A turntable's fork is bolted on a rotating neck, and its cross axis must end up square to the neck's axis. Machining leaves up to 10 arc seconds to correct, measured once the fork is on. We need the piece between them that takes out this error.

Datum: the neck's top face and its axis.

- Neck: face 234 mm across, cut on one side by a flat 114 mm from the axis, with a central spigot of 130 mm, 8 mm high.
- Fork: flat underside, at least 240 mm each way, with a 130 mm register 7 mm deep. The spigot must not touch its floor.
- Twelve M10 screws on a 154 mm circle, the first at 15° from the cross axis, and a 6 mm dowel on the same circle at 90° from it.
- The screws pull 25 kN each; the fork and its load weigh under 190 kg.
- The edge is in view, indoors.
- 20 a year.

Ten arc seconds over 220 mm is a taper of 0.011 mm. That is too little to mill but easy to lap, so I make a flat ring that is fitted to each machine.

It is laser cut from stainless 304 and ground on both faces. Stainless needs no coating, which lapping would remove, and the visible edge stays clean.

At 2 mm thick it leaves 6 mm of spigot in the fork's 7 mm register, so the spigot clears the floor by 1 mm. The outside is 220 mm, set back 7 mm from the neck's edge and 4 mm from its flat.

The holes place nothing: 131 mm round the spigot, 11 mm for the screws and 7 mm for the dowel. About 23,000 mm² of face remains, so twelve screws at 25 kN press it with 13 MPa, and the taper holds.

The holes are symmetrical about the dowel's line, so the ring also fits upside down, which reverses the taper along the cross axis and turns an error of 10 arc seconds into 20. So after grinding I have the upper face etched with "TOP" and the machine's number, 5 mm high, and only the underside is then lapped. Stamping would raise a burr, which a taper of 0.011 mm can't bear.

CAD program (CadQuery, mm):

```python
"""Squaring shim."""

import math
import cadquery as cq

CLEARANCE = {3: 3.4, 4: 4.5, 5: 5.5, 6: 6.6, 8: 9, 10: 11}


def circle_of(diameter, count, start=0):
    turns = [math.radians(start + 360 * k / count) for k in range(count)]
    return [(diameter / 2 * math.cos(t), diameter / 2 * math.sin(t)) for t in turns]


def at_angles(diameter, angles):
    return [circle_of(diameter, 1, a)[0] for a in angles]


NECK_SPIGOT_D = 130
SHIM_D, SHIM = 220, 2  # under the fork; lapped to a taper that sets the pitch axis square to the yaw axis
FORK_SCREWS = circle_of(154, 12, 15)
FORK_DOWEL = at_angles(154, [90])
DOWEL = (6, 16)

result = (
    cq.Workplane("XY")
    .circle(SHIM_D / 2)
    .circle((NECK_SPIGOT_D + 1) / 2)
    .pushPoints(FORK_DOWEL)
    .circle((DOWEL[0] + 1) / 2)
    .pushPoints(FORK_SCREWS)
    .circle(CLEARANCE[10] / 2)
    .extrude(SHIM)  # the upper face is etched "TOP" with the machine's number; only the underside is lapped
)
```
